- A gantry's bridge is driven along a steel box beam by a pinion on a gear rack. This part carries one 930 mm length of that rack; three lengths butt end to end.
- Datum: the beam's top face for height, the rack's back for y, the middle of the length for x.
- Rack: 29 x 29 mm. M8 screws every 125 mm from x = −375 to +375, at y = 9. Two 8 mm pins at x = ±312.5, y = 9; the rack brings their holes drilled to 7.7 mm, to be reamed together with the seat's.
- Pinion: its mid-plane runs 38.5 mm above the beam and must match the rack's. It is 31 mm wide and its tips reach in to y = 23.
- Forces at peak: 2.9 kN along the rack, 1.1 kN pushing it back from the pinion, 1.0 kN up or down.
- The beam's face may be 1 mm out of straight; the rack may not.
- Needed: 240 a year.

Since the beam is not straight enough for a rack, the seat is made straight after the part is welded on. It starts as sawn S235 flat bar with stock to spare, and is milled and ground together with its beam after stress relief.

The height follows from the pinion: 38.5 − 29 / 2 = 24 mm under the rack. A shoulder 5 mm wide rises 4 mm behind it and takes the 1.1 kN that pushes the rack back, so the fitter only presses the rack home.

The pinion is 1 mm wider than the rack on each side and would scrape a full-width pad. The pad therefore ends at y = 20, 3 mm short of the tips.

Seven M8 threads go right through. The two pin holes are 12 mm deep, with a 5 mm hole behind that gives the trapped air room as a pin goes in. They are drawn finished, but are reamed to 8 mm only at assembly, through the rack, once its teeth are spaced at the joints and it is screwed down. Each pin sees at most 1.45 kN, 29 MPa in shear. A length of 929 mm keeps neighbouring pads 1 mm apart.

CAD program (CadQuery, mm):

```python
"""X rack pad."""

import cadquery as cq

LEAD_IN = 0.5
KNOCK_OUT = {8: 5, 10: 6.6}  # the hole behind a dowel's shoulder: here the beam closes it, so it gives air room but takes no drift


def grid(xs, ys):
    return [(x, y) for x in xs for y in ys]


def pair(distance, middle=0):
    return [middle - distance / 2, middle + distance / 2]


def row(length, pitch, middle=0):
    count = round(length / pitch)
    return [middle + (k - (count - 1) / 2) * pitch for k in range(count)]


SIZE_30_TOTAL = 45  # profile rail 30, square block
RAIL_PAD_T = 10
SHOULDER = 4
RACK = 29
RACK_HOLE = 9
RACK_SCREWS = 125
RACK_GAP = 2
RACK_PIN_SEAT = 12  # each length of a rack has two pins, whose holes it brings drilled to 7.7
X_RACK_PAD_T = RAIL_PAD_T + SIZE_30_TOTAL - RACK_GAP - RACK
X_RACK_LENGTH = 2790
X_RACK_PARTS = 3  # the lengths that its pad, and a rack too, is butted from
PAD_GAP = 1  # a pad is welded on in lengths, each a pitch from the next

# It ends behind the tooth roots, clear of the pinion.
pitch = X_RACK_LENGTH / X_RACK_PARTS
start, datum, end = -5, 0, 20
seat = X_RACK_PAD_T


def rack_spots(pitch):
    return grid(row(pitch, RACK_SCREWS), [RACK_HOLE])


def rack_pins(pitch):
    """Between the two outer screws at each end of each length."""
    return grid(pair(2 * row(pitch, RACK_SCREWS)[-1] - RACK_SCREWS), [RACK_HOLE])


def dowel_hole(size, sink, depth):
    """The room of a stepped dowel hole, its mouth at the origin."""
    radius, knock_out = size / 2, KNOCK_OUT[size] / 2
    shoulder = sink + 0.6 * (radius - knock_out)
    return (
        cq.Workplane("XZ")
        .polyline([(0, 0), (radius + LEAD_IN, 0), (radius, -LEAD_IN), (radius, -sink),
                   (knock_out, -shoulder), (knock_out, -depth), (0, -depth)])
        .close()
        .revolve(360, (0, 0), (0, 1))
    )


top = seat + SHOULDER
piece = (
    cq.Workplane("YZ")
    .polyline([(start, 0), (end, 0), (end, seat), (datum, seat), (datum, top), (start, top)])
    .close()
    .extrude((pitch - PAD_GAP) / 2, both=True)
)

screws = cq.Workplane("XY").pushPoints(rack_spots(pitch)).circle(8 / 2).extrude(seat)
piece = piece.cut(screws)

dowel = dowel_hole(8, RACK_PIN_SEAT, seat)
for x, y in rack_pins(pitch):
    piece = piece.cut(dowel.translate((x, y, seat)))

result = piece
```
